The sensor cable of a lifting carriage runs up from the mast, over a pulley and down to the carriage. The pulley rides on the ram that lifts the carriage.

What it has to suit:
- cable 8 mm in diameter, which should not bend tighter than 50 mm inside radius;
- a fixed steel pin, 19.9 mm in diameter, with 28.8 mm of length free for the pulley;
- 650 mm of cable passes at each lift, at under 0.1 m/s, with a pull of some tens of newtons;
- the cable comes up slightly askew and must not jump off;
- the carriage passes 95 mm in front of the pin's axis;
- no regular greasing.

We build 300 trucks a year with one pulley each.

Nothing here is heavily loaded, so the pulley can be its own bearing. Acetal slides on the steel pin without grease, which saves a bush. At 300 a year I turn it from round bar rather than pay for a mould.

The groove's floor has a radius of 56 mm, seven times the cable's diameter and above the 50 asked for. Flanges 14 mm high and 6 mm thick hold the cable, and the groove between them is 16 mm wide, twice the cable, so it can wander a little without climbing out. That makes the pulley 140 mm across, 25 mm clear of the carriage.

It is 28 mm wide, which leaves 0.8 mm of end play, with a 20.1 mm bore. The disc stays solid, as lightening it would only add work.

The part in CadQuery (millimetres):

```python
"""Cable pulley."""

import cadquery as cq

PULLEY_R = 70
PULLEY_W = 28

root = PULLEY_R - 14

groove = (
    cq.Workplane("XY", origin=(0, 0, 6))
    .circle(PULLEY_R + 1)
    .circle(root)
    .extrude(PULLEY_W - 12)
)

pulley = (
    cq.Workplane("XY")
    .circle(PULLEY_R)
    .circle(10.05)
    .extrude(PULLEY_W)
    .faces("<Z or >Z")
    .edges(cq.selectors.RadiusNthSelector(0))
    .chamfer(0.5)
    .faces("<Z or >Z")
    .edges(cq.selectors.RadiusNthSelector(-1))
    .chamfer(1)
    .cut(groove)
)

result = pulley
```
